- One of two pivots on which a drone's underslung tool swings, 12° each way.
- Stack along the pin, from its outer end: wave spring 2.6 mm (7 mm inside, 10 mm outside), fixed bar 6 mm with a 6 mm reamed hole, bush flange and play 1 mm, swinging lug 10 mm with a plastic bush of 6.04 mm, washer 1.6 mm.
- The pin must keep the spring pressed to 2.6 mm.
- Load: 60 N across the pin at 2 g, acting at the middle of the lug.
- Rain and outdoor storage. It must come out with hand tools when the tool is serviced.
- 60 a year.

The stack adds up to 21.2 mm, and the spring needs a firm face at each end of it. So the pin has a head of 12 × 1.5 mm on the spring's side and a groove for a size 5 retaining clip beyond the washer. The clip comes off without touching the bar or the lug. A 9 mm head would be too small for the 10 mm spring: it would stop 0.5 mm short of the spring's edge all round, and 1 mm short on one side when the spring sits against the shank. At 12 mm the head reaches 0.5 mm past the spring's edge even there.

The shank is 5.96 mm, a close running fit in both 6 mm bores. From mid-bar to mid-lug is 9 mm, so 60 N bends it with 540 N mm, or 26 MPa. Strength is no issue; rust and wear in the bush are, which points to stainless 303. It also turns freely.

Everything is round about one axis and is turned from bar in one chucking. The groove is 5 mm across and 0.8 mm wide. A nose with a 0.5 mm chamfer leads the pin through bar and bush.

The model, in CadQuery:

```python
"""Sway pin."""

import cadquery as cq

PIN_D, PIN_PLAY, PIN_HEAD, PIN_GROOVE, PIN_NOSE = 6, 0.04, (12, 1.5), (5, 0.8), 3  # the head covers the 10 mm spring, even off centre
BAR_T = 6
LUG_T = 10
SWAY_SPRING, SWAY_WASHER = 2.6, 1.6  # a wave spring on each pin damps the swing and takes up the stack
SWAY_GRIP = SWAY_SPRING + BAR_T + 1 + LUG_T + SWAY_WASHER


def pin_profile(grip):
    """Head on z = 0, shank toward -z, with the groove for a DIN 6799 clip of size 5."""
    r, (head_d, head_h), (groove_d, groove_w) = (PIN_D - PIN_PLAY) / 2, PIN_HEAD, PIN_GROOVE
    a, end = -grip - 0.1, -grip - PIN_NOSE
    return [(0, end), (r - 0.5, end), (r, end + 0.5), (r, a - groove_w), (groove_d / 2, a - groove_w), (groove_d / 2, a), (r, a), (r, 0), (head_d / 2, 0), (head_d / 2, head_h), (0, head_h)]


result = cq.Workplane("XZ").polyline(pin_profile(SWAY_GRIP)).close().revolve(360, (0, 0), (0, 1))
```
